Keeps a motor's copper wires off the iron of one stator slot. Take the stack's end face and the motor's centre as datum.

- The slot runs through a 90 mm stack, from a radius of 39 to 53 mm. It is 5.2 mm wide at the inner end, widens outward, and closes in a round bottom of 3.9 mm radius.
- A wedge 4.7 mm wide and 0.5 thick closes the inner end after winding.
- The coils begin to bend 4 mm beyond each end of the stack.
- Bus voltage up to 750 V; wires are pulled in against the edges, then everything is soaked in resin.
- Copper space is scarce.
- 24 in each motor, 60,000 a year.

Every tenth of a millimetre here is lost to copper, yet the liner must survive winding. Polyester film of 0.25 mm is tough at that thickness. It is cut flat on a steel-rule die, a cheap tool for 60,000 a year, and folded hot over a form so that it keeps the slot's shape.

The liner follows both flanks and the round bottom in one piece. Its two edges stop at a radius of 39.2 mm, and the wedge lies between them, so the wires are enclosed on all sides.

It is 96 mm long and stands 3 mm out of the stack at each end. That covers the sharp corner of the iron and lengthens the path from copper to steel, and still ends 1 mm before the coils bend. The film's life at the hottest winding temperature is to be tested.

The part in FreeCAD (millimetres):

```python
"""Slot liner."""

import math
import FreeCAD as App
import Part
from FreeCAD import Vector

STACK_L = 90
SLOTS = 24
TOOTH_W = 5
SLOT_IN = 39
SLOT_OUT = 53
LINER_T = 0.25
LINER_OVER = 3
SLOT_PITCH = 360 / SLOTS
FLANK_SIN, FLANK_COS = math.sin(math.pi / SLOTS), math.cos(math.pi / SLOTS)
SLOT_R = (SLOT_OUT * FLANK_SIN - TOOTH_W / 2) / (1 + FLANK_SIN)


def slope(degrees):
    return math.tan(math.radians(degrees))


def slot_side(r, inset=0.0):
    """Half the slot's width at r: the teeth have parallel flanks."""
    return r * slope(SLOT_PITCH / 2) - (TOOTH_W / 2 + inset) / FLANK_COS


def slot_room(inset, start, z):
    """The inside of the slot that lies along +x, from the radius start out to its round bottom."""
    knee = SLOT_OUT - SLOT_R - (SLOT_R - inset) * FLANK_SIN
    points = [
        Vector(knee, slot_side(knee, inset), z),
        Vector(start, slot_side(start, inset), z),
        Vector(start, -slot_side(start, inset), z),
        Vector(knee, -slot_side(knee, inset), z),
    ]
    flanks = Part.makePolygon(points)
    bottom = Part.Arc(points[3], Vector(SLOT_OUT - inset, 0, z), points[0]).toShape()
    return Part.Face(Part.Wire(flanks.Edges + [bottom]))


LINER_IN = SLOT_IN + 0.2

length = Vector(0, 0, STACK_L + 2 * LINER_OVER)
outside = slot_room(0, LINER_IN, -LINER_OVER).extrude(length)
inside = slot_room(LINER_T, LINER_IN - 1, -LINER_OVER).extrude(length)
liner = outside.cut(inside)

result = liner
Part.show(result)
```
